Each hand-turned lead screw of a wafer stage is held endwise by two ball bearings in one bore. Something must keep their outer rings apart.

- The bore is 22 mm in diameter and 18.5 mm deep, measured from the face of the block. A lip at its floor carries the first bearing; the second sits at the mouth.
- Bearings: 8 x 22 x 7 mm, inner rings 12.5 mm outside. Their width may fall 0.12 mm short.
- A flat retainer is screwed over the mouth. It must clamp the outer rings even if both are at their narrowest, so they must still stand proud of the face. With full-width rings they may stand out by 0.5 mm at most.
- A spring pushes the two inner rings toward each other with 150 N. They must stay free to move.
- Two per station, 120 stations a year: 240 pieces. Dry indoor use.

Only the outer rings may be spaced. The 150 N on the inner rings then passes through the balls into the outer rings and takes the play out of both bearings. An equally long spacer between the inner rings would block that.

The part is a plain ring, turned and bored from stainless steel 303, with parallel faces so that the bearings sit square. It needs no coating, which would add to its length.

The length is 4.9 mm. With two 7 mm rings the stack is 18.9 mm, or 0.4 mm proud of the 18.5 mm bore. With both rings 0.12 mm narrow it still stands 0.16 mm proud, so the retainer always presses on the ring and not on the block.

The outside is 21.9 mm, which drops into the 22 mm bore. The inside is 19 mm and leaves 3.25 mm all round the inner rings. The ring's section is 93 mm², so the spring's 150 N gives 1.6 MPa; the retainer's clamping comes on top.

The model, in build123d:

```python
"""Bearing spacer."""

from collections import namedtuple
from build123d import *

class Span(namedtuple("Span", "lo hi")):
    mid = property(lambda self: (self.lo + self.hi) / 2)
    size = property(lambda self: self.hi - self.lo)


bearing_block_t = 20
lead_bearing = (8, 12.5, 22, 7)  # 608: bore, inner ring, outside, width
bearing_lip, bearing_nip = 1.5, 0.4  # the fixed pair and its spacer lie in one bore and stand proud of it, so the retainer clamps even the narrowest rings on the lip
retainer_bore = 19.5
bearing_spacer_z = Span(bearing_lip - bearing_block_t + lead_bearing[3], bearing_nip - lead_bearing[3])


def boss(d, z0, z1, *frames, mode=Mode.ADD):
    """A cylinder along the z axis of each frame."""
    with Locations(*[at * Pos(0, 0, (z0 + z1) / 2) for at in frames or [Location()]]):
        Cylinder(d / 2, abs(z1 - z0), mode=mode)


def bore(d, z0, z1, *frames):
    boss(d, z0, z1, *frames, mode=Mode.SUBTRACT)


inside = retainer_bore - 0.5
outside = lead_bearing[2] - 0.1
height = bearing_spacer_z.size

with BuildPart() as ring:
    boss(outside, 0, height)
    bore(inside, 0, height)

result = ring.part
```
